Middle gear of a two-step reducer between a small motor and a sweeping brush. Each step must reduce 5.8 to 1.

Datum: the end of the case's pin boss; heights rise from it.
- Turns on a fixed 2 mm steel pin.
- Driven by a brass pinion: module 0.5, 10 teeth, shift +0.4, axis 17 mm away, at 4.7 to 8.7 mm.
- Drives an acetal wheel: module 0.5, 58 teeth, shift -0.4, axis 17 mm away on the other side, at 0.1 to 4.1 mm.
- A boss on the lid, 4.4 mm across, comes down round the pin to 7.65 mm. The lid's face is at 9.1 mm.
- The case leaves a radius of 15.4 mm.
- About 970 rpm. Torque passed on: 5.5 mN m running, 26 mN m with the brush stalled.
- Closed case, greased. 200,000 a year.

The mates fix the teeth: a 58-tooth wheel and a 10-tooth pinion, with opposite shifts that keep both centres at 17 mm. Moulding the two as one piece saves a joint. PA6 is chosen because it runs against acetal and brass, and unlike plastics wear each other less.

- The wheel is 4 mm wide and the pinion 4.5 mm. At stall the pinion's teeth carry 26 mN m / 2.5 mm = 10 N. On 3.9 mm of contact that is about 18 MPa, with a form factor of 0.3.
- The pinion's root is 4.15 mm across and the bore 2.15 mm, which leaves a 1 mm wall.
- The wheel is cored 2 mm deep between hub and rim, so that no thick section sinks and pulls the teeth out of round.
- The hub is set back 1.2 mm from the wheel's face. The lid's boss enters there and supports the pin close to the load.

The part in build123d (millimetres):

```python
"""Side cluster, drawn upside down: z = 0 is the wheel's outer face, 8.7 mm above the brief's datum, and z runs down toward the case's boss."""

from math import acos, cos, degrees, pi, radians, sin, tan
from build123d import *

DRAFT = 0.6
LEAD = 0.4
BACKLASH = 0.12  # of the module, off each tooth
PINION = (0.5, 10, 0.4)
SIDE_WHEEL = (0.5, 58, -0.4)
GEAR_W = 4
HUB_SINK = 1.2  # of the hub, which makes room for the lid's boss round the pin


def polar(radius, angle, centre=(0, 0)):
    return centre[0] + radius * cos(radians(angle)), centre[1] + radius * sin(radians(angle))


def discs(diameter, *centres):
    with BuildSketch() as sketch:
        with Locations(*(centres or [(0, 0)])):
            Circle(diameter / 2)
    return sketch.sketch


def grown(profile, by):
    with BuildSketch() as sketch:
        add(profile)
        offset(amount=by, kind=Kind.INTERSECTION)
    return sketch.sketch


def drafted(profile, start, end, draft=DRAFT, on=Plane.XY):
    """A sketch, true to size at start, extruded to end; its sides lean in by the draft."""
    way, solids = Vector(0, 0, end - start), []
    for face in profile.faces():
        solid = Solid.extrude(Pos(0, 0, start) * face, way)
        if draft:
            sides = [f for f in solid.faces() if abs(f.normal_at().Z) < 0.5]
            solid = solid.draft(sides, Plane((0, 0, start), z_dir=way), draft)
        solids.append(on.location * solid)
    return Part(solids)


def pad(profile, start, end, draft=DRAFT, on=Plane.XY):
    add(drafted(profile, start, end, draft, on))


def pocket(profile, start, end, draft=DRAFT, on=Plane.XY):
    add(drafted(profile, start, end, draft, on), mode=Mode.SUBTRACT)


def teeth(module, count, shift=0):
    """An involute spur gear of 20 degrees, with a tooth on +x."""
    pitch, pressure = module * count / 2, radians(20)
    base, root, tip = pitch * cos(pressure), pitch + module * (shift - 1.25), pitch + module * (shift + 1)
    involute = lambda angle: tan(angle) - angle
    half = lambda r: degrees((pi / 2 + 2 * shift * tan(pressure) - BACKLASH) / count + involute(pressure) - involute(acos(min(base / r, 1))))
    foot = max(base, root) if base > root + 0.15 * module else root
    radii = (foot, (foot + tip) / 2, tip)
    edges = []
    for k in range(count):
        at = 360 * k / count
        edges.append(Edge.make_three_point_arc(*[polar(r, at - half(r)) for r in radii]))
        edges.append(Edge.make_line(polar(tip, at - half(tip)), polar(tip, at + half(tip))))
        edges.append(Edge.make_three_point_arc(*[polar(r, at + half(r)) for r in reversed(radii)]))
        gap = [polar(r, at + half(foot)) for r in sorted({foot, root}, reverse=True)] + [polar(r, at + 360 / count - half(foot)) for r in sorted({foot, root})]
        edges += [Edge.make_line(a, b) for a, b in zip(gap, gap[1:])]
    return Sketch([Face(Wire(edges))])


def lead_in(profile, floor, mouth, on=Plane.XY):
    """The chamfer at the mouth of a bore."""
    pocket(grown(profile, LEAD), mouth, mouth + (LEAD + 0.1) * (1 if floor > mouth else -1), 45, on)


def root_d(gear):
    return gear[0] * (gear[1] - 2.5 + 2 * gear[2])


def web(gear, hub_d, face, depth):
    """Cores a wheel out between its hub and its rim."""
    pocket(discs(root_d(gear) - 3) - discs(hub_d), face, face + depth, 3)


wheel = SIDE_WHEEL
pinion = PINION
pin_d = 2

height = 2 * GEAR_W + 0.5
with BuildPart() as gear:
    pad(teeth(*wheel), 0, GEAR_W, 0)
    pad(teeth(*pinion), GEAR_W, height, 0)
    web(wheel, pin_d + 3.6, 0, GEAR_W / 2)
    pocket(discs(pin_d + 4.6), 0, HUB_SINK, 0)
    if root_d(pinion) > 13:
        web(pinion, pin_d + 3.6, height, -GEAR_W)
    pocket(discs(pin_d + 0.15), 0, height, 0)
    lead_in(discs(pin_d + 0.15), height, HUB_SINK)

result = gear.part
```
